- Connects a fixed lead to a slip ring that turns under it, at 4.3 A.
- Datum: the contact point on the ring; lengths run from there toward the fixing.
- A bought copper rivet, with a 5 mm head 2.5 mm high and a 2.5 mm shank, does the rubbing. This part holds it on the ring with 1 to 4 N, through run-out and wear.
- Fixing: the underside of an insulating plate, 12.2 mm above the ring, with a 2.9 mm screw 39.5 mm along.
- Two cheeks under the plate, 5 mm apart, lie 21 to 25 mm along; the part passes between them.
- The lead has a receptacle for a 4.8 x 0.5 mm flat tab and is fitted above the 3 mm plate, through a 5.2 x 3 mm slot centred 46.75 mm along.
- Neighbouring poles are 12 mm away to the side and need 3 mm of air.
- 120,000 a year.

Spring, conductor and terminal can be one strip if the thickness suits all three. The receptacle wants 4.8 x 0.5 mm, so the whole leaf has that section, in phosphor bronze, which is springy and conducts.

From a flat toe that holds the rivet, the leaf rises at 18° to the plate. It is shown as it sits; it is formed 8.5° further down, about 5 mm at the contact. Over a free length of 35 mm its rate is 3 x 110,000 x 0.05 / 35³ = 0.38 N/mm, which gives about 2 N. A little wear hardly changes that. The stress at the foot is 2 x 35 / 0.2 = 350 MPa.

The foot widens to 8 mm round the 3.1 mm screw hole and still leaves 4 mm to the next one. Beyond it the strip turns up through the slot as the tab, with a hole that locks the receptacle. At 120,000 a year it comes from a progressive die.

The model, in CadQuery:

```python
"""Brush. Y runs from the contact point toward the fixing, Z up; the contact point on the ring is at (0, 0, 31.8)."""

from math import radians, tan
import cadquery as cq

CENTRE = [(0, 0)]
RING_T = 0.8
RING_Z = 31
BRUSH_DETENT = (1.4, 3.2)
TRACK_Z = RING_Z + RING_T
HOLDER_Z = 44
HOLDER_TOP = 55
BRUSH_W, BRUSH_T = 4.8, 0.5  # 4.8 x 0.5 flat tab, IEC 61210
BRUSH_SLOPE, BRUSH_BEND, TOE = 18, 2, 4
CONTACT_H = 2.5
CONTACT_SHANK = 2.5
FOOT_W = 8
FOOT_Y = (35, 44)
BRUSH_SCREW_Y, BRUSH_TAB_Y, BRUSH_HOLE = sum(FOOT_Y) / 2, 47.5, 3.1


def holes(points, d, z0, z1):
    return cq.Workplane("XY", origin=(0, 0, z0)).pushPoints(points).circle(d / 2).extrude(z1 - z0)


TOE_Z, FOOT_Z = TRACK_Z + CONTACT_H + BRUSH_T / 2, HOLDER_Z - BRUSH_T / 2
BRUSH_LINE = [(-TOE, TOE_Z), (TOE, TOE_Z), (TOE + (FOOT_Z - TOE_Z) / tan(radians(BRUSH_SLOPE)), FOOT_Z), (BRUSH_TAB_Y, FOOT_Z), (BRUSH_TAB_Y, HOLDER_TOP + 1)]

# Both faces of the strip, half a thickness either side of the line, with mitred corners
HALF_T = BRUSH_T / 2
MITRE = HALF_T * tan(radians(BRUSH_SLOPE / 2))
SHIFTS = [(0, -HALF_T), (MITRE, -HALF_T), (MITRE, -HALF_T), (HALF_T, -HALF_T), (HALF_T, 0)]
lower = [(y + dy, z + dz) for (y, z), (dy, dz) in zip(BRUSH_LINE, SHIFTS)]
upper = [(y - dy, z - dz) for (y, z), (dy, dz) in zip(BRUSH_LINE, SHIFTS)]

brush = cq.Workplane("YZ").polyline(lower + upper[::-1]).close().extrude(BRUSH_W / 2, both=True)

# Concentric bends: the inside radius is on the upper face, except at the top of the slope
INNER, OUTER = BRUSH_BEND - HALF_T, BRUSH_BEND + HALF_T
bends = list(zip(lower[1:4], (OUTER, INNER, OUTER))) + list(zip(upper[1:4], (INNER, OUTER, INNER)))
for (y, z), radius in bends:
    brush = brush.edges(cq.selectors.NearestToPointSelector((0, y, z))).fillet(radius)

foot = cq.Workplane("XY", origin=(0, BRUSH_SCREW_Y, FOOT_Z)).box(FOOT_W, FOOT_Y[1] - FOOT_Y[0], BRUSH_T)
detent = (
    cq.Workplane("XZ", origin=(0, BRUSH_TAB_Y, BRUSH_LINE[-1][1] - BRUSH_DETENT[1]))
    .circle(BRUSH_DETENT[0] / 2)
    .extrude(BRUSH_T, both=True)
)

result = (
    brush.union(foot)
    .cut(holes([(0, BRUSH_SCREW_Y)], BRUSH_HOLE, HOLDER_Z - 1, HOLDER_Z))
    .cut(holes(CENTRE, CONTACT_SHANK, TOE_Z - 1, TOE_Z + 1))
    .cut(detent)
)
```
